- Back wall of a driverless vehicle's control cabinet. It helps two front posts to hold up the roof with a 50 kg sensor mast, and it carries equipment on its front.
- Datum: top of the floor plate on the centreline; y sideways, z up. The wall's front face is x = 0.
- Cover round the cabinet, 2 mm thick, with its outside at (±420, 0 to 349), (±375, 519), (±270, 584).
- Roof plate: 528 wide, z 572 to 582, ending at the front face.
- Electronics plate, 12 kg, flat on the front face, with 6.6 mm holes at (−60, 294), (−170, 549), (262, 34), (262, 534).
- Pump unit, 16 kg, centre about 80 mm ahead, with M10 threads at (−326, 249) and (−244, 249).
- A lifting deck passes behind at x = 32. Leave 25 mm for fingers.
- Dry, indoors. 40 a year.

The finger gap settles the thickness: the deck passes at 32 mm and 25 must stay free, so the wall may be 7 mm at most. I take 6 mm S355 plate, which leaves 26. Button heads on the two pump screws, 5.5 mm high, would stand into that gap and leave 20.5 mm there, 4.5 mm too little for fingers. So both 11 mm holes are countersunk from behind, at 90° to 21 mm across, for M10 × 20 countersunk screws: their 22.4 mm heads stand out by 0.7 mm at most and leave 25.3 mm.

Six millimetres also gives an M6 thread one full diameter, so the electronics plate screws straight into the wall without nuts behind. The pump's weight makes only 16 kg × 9.81 × 0.08 m = 13 N m, which this plate carries easily.

The piece is one flat laser-cut blank with no bends. Its outline runs 3 mm inside the cover's outside, so the 2 mm cover slides over it with 1 mm to spare. The foot is a straight edge, welded to the floor plate, and the roof plate is welded to the front face. Four M6 holes are tapped, and the two holes for the pump's screws are 11 mm, countersunk from behind after cutting.

CAD program (FreeCAD, mm):

```python
"""Cabinet wall, drawn lying flat: the brief's y runs along X, and its z along Y.

Heights count from the ground, 351 mm below the top of the floor plate. The front face is Z = 0, and the back is Z = 6.
"""

import math
import FreeCAD as App
import Part
from FreeCAD import Vector

Z = Vector(0, 0, 1)
SIDES = (-1, 1)
CLEAR = {3: 3.4, 4: 4.5, 5: 5.5, 6: 6.6, 8: 9, 10: 11, 12: 13.5}
HALF = 420
FLOOR_GAP = 35
SKIN = 2
CABINET_TOP = 935
CABINET = [(HALF, FLOOR_GAP), (HALF, 700), (375, 870), (270, CABINET_TOP)]  # half of the outline: y, z
DRIVE_PLATE_Z, DRIVE_PLATE_T = 331, 20
DRIVE_PLATE_TOP = DRIVE_PLATE_Z + DRIVE_PLATE_T
WALL_T = 6
PACK, PACK_SCREWS = (-285, 600), 82  # y, z
PACK_SINK_D = 21  # it leaves 1 mm of the hole straight
HEAT_PLATE_SCREWS = [(-60, 645), (-170, 900), (262, 385), (262, 885)]


def both_halves(half):
    """An outline that is symmetric in its first coordinate, from its positive half."""
    return list(half) + [(-a, b) for a, b in reversed(half)]


def turn_at(points, k):
    """Angle by which a line of points turns left at point k; none at its ends."""
    if k in (0, len(points) - 1):
        return 0
    a, b = points[k] - points[k - 1], points[k + 1] - points[k]
    return math.atan2(a.cross(b).z, a.dot(b))


def inset(points, by):
    """The line of points that runs parallel on the left."""
    points = [Vector(a, b, 0) for a, b in points]
    moved = []
    for k, point in enumerate(points):
        way = points[max(k, 1)] - points[max(k, 1) - 1]
        way.normalize()
        moved.append(point + Z.cross(way) * by - way * (by * math.tan(turn_at(points, k) / 2)))
    return moved


line = inset(both_halves([(HALF, DRIVE_PLATE_TOP)] + CABINET[1:]), SKIN + 1)
wall = Part.Face(Part.makePolygon(line + line[:1])).extrude(Vector(0, 0, WALL_T))
for y, z in HEAT_PLATE_SCREWS:
    wall = wall.cut(Part.makeCylinder(6 / 2, WALL_T, Vector(y, z, 0)))

sink_depth = (PACK_SINK_D - CLEAR[10]) / 2  # 90 degree countersink
for s in SIDES:  # sunk from behind, to keep the finger gap
    y, z = PACK[0] + s * PACK_SCREWS / 2, PACK[1]
    wall = wall.cut(Part.makeCylinder(CLEAR[10] / 2, WALL_T, Vector(y, z, 0)))
    wall = wall.cut(Part.makeCone(CLEAR[10] / 2, PACK_SINK_D / 2, sink_depth, Vector(y, z, WALL_T - sink_depth)))

result = wall
Part.show(result)
```
